This is the roof of a folding camera drone, and the face the customer sees. Measure from the centre of the four rotors, ground at z 0, nose toward -y, in mm.

It sits on a base 65 wide and 132.6 long at z 7. Eight 1.4 screws come up at (±27, ±51) and (±10.5, ±57.5) and end at z 18.2. The first four pass through arm pivots, and the arms' eyes must be held down at z 14.5. The base's screw posts end at z 14.4, each with a socket 3.15 wide and 0.8 deep for a boss of the roof. Its two long walls at x ±11 end there too, and bend out toward the pivots; ribs of the roof close the joint. Folded arms and propellers lie along both sides, up to z 21.8 and out to x ±34.6. Open arms, 10 thick at z 8, leave the sides swept 13° toward nose and tail, and the ends of the side openings back up their stops.

A switch stands at (0, 21.3), its plunger at z 20.3 with 0.25 stroke and 1.6 N; the user presses it through the roof. A camera barrel of 7.8 looks out at z 11.1 and tilts down. Its pivots, 2.5 thick, lie at y -61.3 in cradles at x ±5.75, which the roof must close from above. Two oval lamps, 15 x 5.2, sit at x ±21.8, z 11.2. A foam pad over the pressure sensor at (5.6, 1.0) needs backing at z 23.3. Total height may reach 35. We need 100,000 yearly.

A crowned ABS moulding about 1 mm thick covers all this at 30.4 mm high. The cavity is above and the core below, with one slide at the nose for both lamp openings.

A polished face would show sinks: a 1 mm wall bears about 0.6 mm behind it. Solid, the button's stem would be 2.2 mm thick at the roof and the screw bosses 3.2 mm. So the stem has a 1 mm bore, which leaves a wall of 0.6 mm there, and the bosses' bores run on past the screws to the roof's underside, which leaves up to 1.2 mm. Their core pins are about 1 mm thick and up to 11.4 mm long, so they are made to be replaced. The ribs are up to 1.3 mm thick where they meet the roof. The cavity has a fine spark grain, VDI 24, to mask what ribs and bosses still draw in. The upright sides of the raised panels and their recesses have no draft, and those of the raised band 0.6° where the grain wants about 1°, so they stay smooth.

The flanks are cut away under the eaves, which rise to z 23.3 in the middle, so the folded propellers fit beneath. Round towers come down to z 14.5 over the arms' eyes. A cross of ribs in each braces the screw boss.

The button needs no separate piece. A keyhole slot 0.9 mm wide frees a round tongue, 11 mm across on a neck 4.6 mm wide. Its stem stands 0.25 mm above the plunger, so it bends 0.5 mm in all. As a 1.05 mm thick cantilever 9 mm long it takes about 2 N, plus 1.6 N for the switch: an easy press.

A hollow post backs the foam pad. A raised band 24 mm wide runs from tail to nose. It does not lead the melt: its wall is 1.05 mm, against 1 mm in the plain roof and up to 1.7 mm in the rims of the raised panels.

The part in FreeCAD (millimetres):

```python
"""Top shell."""

import math
import FreeCAD as App
import Part
from FreeCAD import Vector

SEAM = 7.0
DECK = 14.4
WALL = 1.0
DRAFT = 0.6
SIDE, SIDE_LEAN, EDGE_R = 32.5, 1.2, 1.0  # half width at the seam; the flanks lean in from there, and blend into roof, nose and tail
CROWN = [(66.3, 6), (66.0, 12.5), (64.8, 18.3), (60.6, 23.5), (54.5, 26.4), (44, 28.2), (25, 29.1), (0, 29.3)]  # (y, z) on the middle line
FLANK = [(59.8, 6), (59.5, 12.5), (58.4, 17.2), (55.3, 21.0), (50, 22.8), (41, 23.7), (23, 24.4), (0, 24.6)]  # (y, z) at the flank
BAND_W, BAND_LIFT = 24.0, 1.1
BAND_WALL = 1.05  # thickness of the roof under the band, and under the cored panels
PANEL = [(11, 7.0), (28.1, 20), (28.1, 52.3), (20.6, 55.8), (11, 63.2)]
RECESS = [(15.3, 8.5), (24.4, 15.5), (24.4, 35.3), (15.3, 29.9)]
PANEL_LIFT, RECESS_LIFT = 0.7, 0.3
PANEL_CORE = [(13, 10), (27, 20.6), (27, 44), (13, 53)]  # the panels are cored from below as far as their recesses allow
DEEP_CORE = [(13.6, 30.2), (26.4, 37.8), (26.4, 43.5), (13.6, 51.8)]  # and to an even wall beyond them
EAVES = [(49, 21.6), (30, 22.9), (0, 23.3)]  # (y, z) of the roof's edge over the flank's recess
BUTTON_Y, BUTTON_D, BUTTON_GAP, TONGUE_W, TONGUE_ROOT = 21.3, 11.0, 0.9, 4.6, 12.3
STEM_D, STEM_BORE = 2.0, 0.9  # hollow, so that the button's face doesn't sink; the bore widens to its mouth
NOTCH_W, NOTCH_TOP = 9.4, 17.2
LIGHT_X, LIGHT_Z, LIGHT_W, LIGHT_H = 21.8, 11.2, 15.0, 5.2
SPINE_X, RIB = 11.0, 1.05  # middle line of the spine's walls, and their thickness at the joint
FRONT_WING = [(SPINE_X, -42.3), (14, -45.6), (20.5, -45.8)]
REAR_WING = [(SPINE_X, 38.5), (13.5, 42.6), (17.5, 45.2), (21.2, 45.8)]
TOWER_D, TOWER_Z = 11.4, DECK + 0.1
BOSS_D = 3.0
SPIGOT = 0.8
END_SCREW = (10.5, 57.5)
PILOT_D = 1.1
SCREW_L = 6.0
SCREW_SEAT = 12.2
PIVOT_X = 27.0
PIVOT_Y = 51.0
ARM_Z = 8.0
SWEEP = 13.0
TUBE_D = 10.0
CAMERA_Y = -61.3
CAMERA_Z = 11.1
DRUM_W = 8.8
TRUNNION_D = 2.5
CRADLE_T = 1.1
RING_GAP = 0.8
BOARD_T = 0.8
BOARD_Z = 18.0
SWITCH_H = 1.1
PLUNGER_H = 0.4
STEM_GAP = 0.25
BAROMETER, BAROMETER_H = (5.6, 1.0), 0.95
FOAM_T = 4.0
FOAM_SQUEEZE = 0.45
FOAM_POST_D = 4.6
CORNERS = {"front left": (1, -1), "rear left": (1, 1), "rear right": (-1, 1), "front right": (-1, -1)}
PIVOTS = [(sx * PIVOT_X, sy * PIVOT_Y) for sx, sy in CORNERS.values()]
COLUMNS = PIVOTS + [(sx * END_SCREW[0], sy * END_SCREW[1]) for sx, sy in CORNERS.values()]
BOARD_TOP = BOARD_Z + BOARD_T
STEM_Z = BOARD_TOP + SWITCH_H + PLUNGER_H + STEM_GAP
CRADLE_X = (DRUM_W + CRADLE_T) / 2 + RING_GAP
FOAM_Z = BOARD_TOP + BAROMETER_H - FOAM_SQUEEZE

XY = App.Placement()
XZ = App.Placement(Vector(0, 0, 0), App.Rotation(Vector(1, 0, 0), 90))  # its normal is -y


def cos(degrees):
    return math.cos(math.radians(degrees))


def tan(degrees):
    return math.tan(math.radians(degrees))


def side_x(z):
    return SIDE - abs(z - SEAM) * tan(SIDE_LEAN)


JAMB_Y = PIVOT_Y + (side_x(ARM_Z) - PIVOT_X) * tan(SWEEP) + TUBE_D / 2 / cos(SWEEP) + 0.05  # end of the flank's recess, which backs up the open arm's stop


def pin(d, z0, z1, at=(0, 0), draft=DRAFT):
    """A round boss or hole from its root at z0 to its end at z1, where it is d across."""
    height, root, way = abs(z1 - z0), Vector(*at, z0), Vector(0, 0, z1 - z0)
    if draft:
        return Part.makeCone(d / 2 + height * tan(draft), d / 2, height, root, way)
    return Part.makeCylinder(d / 2, height, root, way)


def grown(points, by):
    """The polygon with each side moved outward."""
    corners = [Vector(*p) for p in points]
    turn = math.copysign(1, sum(a.cross(b).z for a, b in zip(corners, corners[1:] + corners[:1])))
    normals = [(b - a).normalize().cross(Vector(0, 0, turn)) for a, b in zip(corners, corners[1:] + corners[:1])]
    return [tuple(p + (m + n) * (by / (1 + m.dot(n))))[:2] for p, m, n in zip(corners, normals[-1:] + normals, normals)]


def prism(points, z0, z1, draft=DRAFT, plane=XY):
    """A drafted rib, pad or pocket from its root at z0 to its end at z1, where it has this outline."""
    wires = []
    for outline, z in ((grown(points, abs(z1 - z0) * tan(draft)), z0), (points, z1)):
        corners = [plane.multVec(Vector(*p, z)) for p in outline]
        wires.append(Part.makePolygon(corners + corners[:1]))
    return Part.makeLoft(wires, True, True)


def oblong(width, length, x=0.0, y=0.0):
    return [(x + a * width / 2, y + b * length / 2) for a, b in ((-1, -1), (1, -1), (1, 1), (-1, 1))]


def strip(path, width):
    """The outline of a wall along the path."""
    points = [Vector(*p) for p in path]
    normals = [(b - a).normalize().cross(Vector(0, 0, 1)) for a, b in zip(points, points[1:])]
    shifts = [(m + n) * (width / 2 / (1 + m.dot(n))) for m, n in zip(normals[:1] + normals, normals + normals[-1:])]
    return [tuple(p + s)[:2] for p, s in zip(points, shifts)] + [tuple(p - s)[:2] for p, s in zip(points, shifts)][::-1]


def both_sides(shape):
    return [shape, shape.mirror(Vector(0, 0, 0), Vector(1, 0, 0))]


def four_corners(shape):
    return both_sides(shape) + both_sides(shape.mirror(Vector(0, 0, 0), Vector(0, 1, 0)))


def body_row(x):
    """The body's half profile at x: it falls away from the middle line as a parabola."""
    return [Vector(x, *c) + (Vector(x, *f) - Vector(x, *c)) * (x / SIDE) ** 2 for c, f in zip(CROWN, FLANK)]


def spline_slopes(points, steps, ends):
    """The derivatives, at the points, of the cubic spline that passes them at these steps and has these end derivatives."""
    slopes = [ends[0]] + [Vector(0, 0, 0)] * (len(points) - 2) + [ends[1]]
    for _ in range(60):  # each sweep brings them closer
        for i in range(1, len(points) - 1):
            a, b = steps[i] - steps[i - 1], steps[i + 1] - steps[i]
            chords = (points[i] - points[i - 1]) * (3 * b / a) + (points[i + 1] - points[i]) * (3 * a / b)
            slopes[i] = (chords - slopes[i - 1] * b - slopes[i + 1] * a) * (0.5 / (a + b))
    return slopes


def spline(points, steps, ends):
    """The cubic spline that passes the points at these steps and has these end derivatives."""
    slopes = spline_slopes(points, steps, ends)
    poles = [points[0], points[0] + slopes[0] * ((steps[1] - steps[0]) / 3)]
    for i in range(1, len(points) - 1):
        a, b = steps[i] - steps[i - 1], steps[i + 1] - steps[i]
        near = points[i] + slopes[i] * (b / 3)
        far = points[i + 1] - slopes[i + 1] * (b / 3)
        poles.append(near + (near - far) * (a / b))
    poles += [points[-1] - slopes[-1] * ((steps[-1] - steps[-2]) / 3), points[-1]]
    curve = Part.BSplineCurve()
    curve.buildFromPolesMultsKnots(poles, [4] + [1] * (len(points) - 2) + [4], steps, False, 3)
    return curve.toShape()


def skin(lift):
    """The crowned body above the seam, with its surface lifted outward."""
    whole = lambda row: row + [Vector(p.x, -p.y, p.z) for p in row[-2::-1]]
    middle = whole(body_row(0))
    steps = [0.0]
    for a, b in zip(middle, middle[1:]):
        steps.append(steps[-1] + (b - a).Length)
    ends, sections = [Vector(0, -0.02, 1), Vector(0, -0.02, -1)], []
    for x in (-SIDE - 2, 0, SIDE + 2):
        points = whole(body_row(x))
        slopes = spline_slopes(points, steps, ends)
        points = [p + m.cross(Vector(lift / m.Length, 0, 0)) for p, m in zip(points, slopes)]
        sections.append(Part.Wire([spline(points, steps, ends), Part.makeLine(points[-1], points[0])]))
    return Part.makeLoft(sections, True, False, False, 8)


def between_flanks(inset, z0, z1):
    """The room between the two leaning flanks, from z0 to z1."""
    return prism([(-side_x(z0) + inset, z0), (side_x(z0) - inset, z0), (side_x(z1) - inset, z1), (-side_x(z1) + inset, z1)], -90, 90, 0, XZ)


def blended(body, z0, z1):
    """The body between the flanks, from z0 to z1, with its edges on them rounded, except along the seam."""
    body = body.common(between_flanks(0, z0, z1)).Solids[0]
    return body.makeFillet(EDGE_R, [edge for edge in body.Edges if min(abs(v.X) for v in edge.Vertexes) > SIDE - 1 and abs(edge.CenterOfMass.z - SEAM) > 0.5])


def panel_cores():
    """The hollows under the four panels."""
    steps = ((PANEL_CORE, RECESS_LIFT), (DEEP_CORE, PANEL_LIFT))
    return [four_corners(skin(lift - BAND_WALL).common(prism(outline, 20, 30, 1))) for outline, lift in steps]


def band(width):
    return prism(oblong(width - 0.5, 160), 0, 36)


def camera_notch():
    return prism([(-NOTCH_W / 2 - 0.25, 3), (NOTCH_W / 2 + 0.25, 3), (NOTCH_W / 2, NOTCH_TOP), (-NOTCH_W / 2, NOTCH_TOP)], 62, 90, 0, XZ)


def light_oval(y0, y1, draft):
    """The left headlight's oval along y; it widens toward the nose by draft."""
    ovals = []
    for y in (y0, y1):
        more = (-63 - y) * tan(draft)
        center = Vector(LIGHT_X, y, LIGHT_Z)
        oval = Part.Ellipse(center + Vector(LIGHT_W / 2 + more, 0, 0), center + Vector(0, 0, LIGHT_H / 2 + more), center)
        ovals.append(Part.Wire([oval.toShape()]))
    return Part.makeLoft(ovals, True, True)


def spine_wall(front_end=(), rear_end=()):
    return strip([*front_end, *FRONT_WING[::-1], *REAR_WING, *rear_end], RIB)


def trunnion_seats():
    return Part.makeCylinder(TRUNNION_D / 2 + 0.1, 4 * CRADLE_X, Vector(-2 * CRADLE_X, CAMERA_Y, CAMERA_Z), Vector(1, 0, 0))


def top_room():
    """The hollow under the roof, with what hangs in it left standing."""
    room = skin(-WALL).common(between_flanks(WALL, SEAM - 0.5, 36))
    room = room.fuse(skin(BAND_LIFT - BAND_WALL).common(prism(oblong(2 * SPINE_X - 0.1, 160), SEAM - 0.5, 36, 0.1)))
    for cores in panel_cores():
        room = room.fuse(cores)
    # Towers over the arms' eyes, and the ribs that close the spine
    for at in PIVOTS:
        room = room.cut(pin(TOWER_D, 32, TOWER_Z, at).cut(pin(TOWER_D - 2 * RIB - 0.4, TOWER_Z - 1, 33, at)))
        # A cross of ribs braces the boss, which holds the top of the pivot post
        for size in ((TOWER_D - RIB, RIB), (RIB, TOWER_D - RIB)):
            room = room.cut(prism(oblong(*size, *at), 32, TOWER_Z + 0.2, 0.5).cut(pin(BOSS_D - 0.4, 0, 33, at, 0)))
    into_tower = (PIVOT_X - 3.6, PIVOT_Y - 3.7)
    room = room.cut(both_sides(prism(spine_wall([(into_tower[0], -into_tower[1])], [into_tower]), 32, TOWER_Z, 0.5)))
    # Screw bosses, bored up to the roof against sinks; the bore has its pilot size just past the screw's tip
    bore = PILOT_D - 0.08 - 2 * (33 - SCREW_SEAT - SCREW_L - 0.8) * tan(DRAFT)
    for at in COLUMNS:
        room = room.cut(pin(BOSS_D, 32, DECK - SPIGOT, at).cut(pin(bore, DECK - 2, 33, at)))
    # Ribs that close over the camera's trunnions, and the button's stem
    for rib in both_sides(prism(oblong(CRADLE_T, 9, CRADLE_X, CAMERA_Y - 2), 32, CAMERA_Z + 0.15, 0.5)):
        room = room.cut(rib.cut(trunnion_seats()))
    room = room.cut(pin(STEM_D, 32, STEM_Z, (0, BUTTON_Y)).cut(pin(STEM_BORE, STEM_Z - 1, 33, (0, BUTTON_Y))))
    # Hollow post for the barometer's foam
    return room.cut(pin(FOAM_POST_D, 32, FOAM_Z + FOAM_T, BAROMETER).cut(pin(FOAM_POST_D - 2 * WALL - 0.2, FOAM_Z, 33, BAROMETER)))


def button_slot():
    """The keyhole slot, which leaves the tongue attached at its root."""
    outlines, roots = [], []
    for grow in (BUTTON_GAP, 0):
        r, w = BUTTON_D / 2 + grow, TONGUE_W / 2 + grow
        y = BUTTON_Y - math.sqrt(r**2 - w**2)
        left, right = Vector(-w, y, 27), Vector(w, y, 27)
        left_root, right_root = Vector(-w, TONGUE_ROOT, 27), Vector(w, TONGUE_ROOT, 27)
        arc = Part.Arc(left, Vector(0, BUTTON_Y + r, 27), right).toShape()
        outlines.append([Part.makeLine(left_root, left), arc, Part.makeLine(right, right_root)])
        roots.append((left_root, right_root))
    outer, inner = outlines
    left_end, right_end = [Part.makeLine(a, b) for a, b in zip(*roots)]
    return Part.Face(Part.Wire([*outer, right_end, *inner[::-1], left_end])).extrude(Vector(0, 0, 5))


def make_top_shell():
    shell = blended(skin(0), SEAM, 36)
    # Raised panels, each with a shallow recess, and the band between them
    panel = skin(PANEL_LIFT).common(prism(PANEL, 12, 32, 0)).cut(prism(RECESS, 20, 33, 0).cut(skin(RECESS_LIFT)))
    shell = shell.fuse(four_corners(panel))
    shell = shell.fuse(skin(BAND_LIFT).common(band(BAND_W)))
    shell = shell.common(between_flanks(0, SEAM, 36))
    shell = shell.cut(top_room())
    # The flanks are open for the arms and propellers
    for way in (1, -1):
        x = way * (SIDE - 2)
        half = [EAVES[0], (EAVES[0][0] + 0.1, TOWER_Z), (JAMB_Y - 0.1, TOWER_Z), (JAMB_Y + 0.06, SEAM - 2)]
        outline = Part.makePolygon([Vector(x, y, z) for y, z in half + [(-y, z) for y, z in half[::-1]]])
        eaves = Part.BSplineCurve()
        eaves.interpolate([Vector(x, y, z) for y, z in EAVES + [(-y, z) for y, z in EAVES[-2::-1]]])
        opening = Part.Face(Part.Wire([*outline.Edges, eaves.toShape()])).extrude(Vector(way * 4, 0, 0))
        shell = shell.cut(opening.cut([pin(TOWER_D, 32, TOWER_Z, at) for at in PIVOTS]))
    # Keyhole slot round the button's tongue
    shell = shell.cut(button_slot())
    shell = shell.cut(camera_notch())
    shell = shell.cut(both_sides(light_oval(-58.5, -90, 1)))
    return shell.removeSplitter()


result = make_top_shell()
Part.show(result)
```
